- One of a pair that carry a robot's spring balancer, a heavy can that swings about 36° on two side trunnions.
- The trunnion runs in a bought plain bush, 55 mm inside, 60 mm outside and 40 mm long, which this part holds.
- The trunnion's axis lies 55 mm above a machined pad on the robot's frame. The pad can be tapped to suit, reaches at least 76 mm to each side of the axis, and is 52 mm wide.
- The springs pull each trunnion with up to 19 kN, along the pad and up to 28° away from it, so the part is partly lifted. The pull changes with every cycle.
- The blocks are slipped onto the trunnions before the can is set on the frame.
- Painted machine in a dusty room; 3,000 blocks a year.

Because the block goes on from the trunnion's end, it needs no split cap: a closed eye is stiffer and has no cap screws to fatigue. I cast it in ductile iron in sand, parted at mid-thickness, with the hole cast in.

The eye has a radius of 42 mm, which leaves 12 mm round the bush. At 19 kN that is 19,000 / (2 × 12 × 46) = 17 MPa. The width of 46 mm holds the whole bush. The bush itself sees 19,000 / (55 × 40) = 8.6 MPa.

The foot is 148 mm long, with an M16 screw 58 mm to each side of the axis. Grade 12.9 screws clamp with about 130 kN each. Less the 9 kN of lift, friction holds 251 × 0.12 = 30 kN against 19 kN of pull, so no dowel is needed. Spot faces give the heads a flat seat on the cast shoulders. The eye is faced and bored first, then the foot is milled 55 mm from the bore.

The part in CadQuery (millimetres):

```python
"""Bearing block. The trunnion's axis is z and up is +y, so the foot stands on its pad at y = -55."""

import math
import cadquery as cq


def polar(r, angle, centre=(0, 0)):
    return centre[0] + r * math.cos(math.radians(angle)), centre[1] + r * math.sin(math.radians(angle))


STOCK = 3
LEAD_IN = 0.8
BLOCK_BUSH_OD = 60
BLOCK_HEIGHT = 55
BLOCK_T = 46
BOLT_X = 58
BOLT_GRIP = 35  # the heads bear this far above the foot
BOLT_CLEARANCE = 17.5  # M16
BOLT_RECESS = 26
RECESS_DEPTH = 14.5

EYE_R = 42
HOLLOW = (57, -6)
HOLLOW_R = 12
CORNER = (71, -21)
CORNER_R = 3
DRAFT = 0.7 / (BLOCK_T / 2 + STOCK)  # inset per mm from the parting

# direction of the normal to the flank between the eye and the hollow corner
FLANK = math.degrees(math.acos((EYE_R + HOLLOW_R) / math.hypot(*HOLLOW)) + math.atan2(HOLLOW[1], HOLLOW[0]))


def outline(z):
    """The outline of the drafted block at a height z."""
    inset = DRAFT * abs(z - BLOCK_T / 2)
    eye, hollow, corner = EYE_R - inset, HOLLOW_R + inset, CORNER_R - inset
    side = CORNER[0] + corner
    top = CORNER[1] + corner
    shoulder = polar(corner, 45, CORNER)
    hollow_mid = polar(hollow, 225 + FLANK / 2, HOLLOW)
    hollow_end = polar(hollow, 180 + FLANK, HOLLOW)
    eye_start = polar(eye, FLANK)
    return (
        cq.Workplane("XY", origin=(0, 0, z))
        .moveTo(side, -BLOCK_HEIGHT)
        .lineTo(side, CORNER[1])
        .threePointArc(shoulder, (CORNER[0], top))
        .lineTo(HOLLOW[0], top)
        .threePointArc(hollow_mid, hollow_end)
        .lineTo(*eye_start)
        .threePointArc((0, eye), (-eye_start[0], eye_start[1]))
        .lineTo(-hollow_end[0], hollow_end[1])
        .threePointArc((-hollow_mid[0], hollow_mid[1]), (-HOLLOW[0], top))
        .lineTo(-CORNER[0], top)
        .threePointArc((-shoulder[0], shoulder[1]), (-side, CORNER[1]))
        .lineTo(-side, -BLOCK_HEIGHT)
        .close()
        .val()
    )


# A flat casting that is parted in its middle
piece = cq.Workplane(obj=cq.Solid.makeLoft([outline(z) for z in (0, BLOCK_T / 2, BLOCK_T)], True))

# A fitting bore with a lead-in
piece = (
    piece.copyWorkplane(cq.Workplane("XY", origin=(0, 0, BLOCK_T)))
    .pushPoints([(0, 0)])
    .cskHole(BLOCK_BUSH_OD, BLOCK_BUSH_OD + 2 * LEAD_IN, 90)
)

# The clearance holes over the foot, spot-faced for the heads
piece = (
    piece.copyWorkplane(cq.Workplane("ZX", origin=(0, -BLOCK_HEIGHT + BOLT_GRIP + RECESS_DEPTH, BLOCK_T / 2)))
    .pushPoints([(0, -BOLT_X), (0, BOLT_X)])
    .cboreHole(BOLT_CLEARANCE, BOLT_RECESS, RECESS_DEPTH)
)

result = piece
```
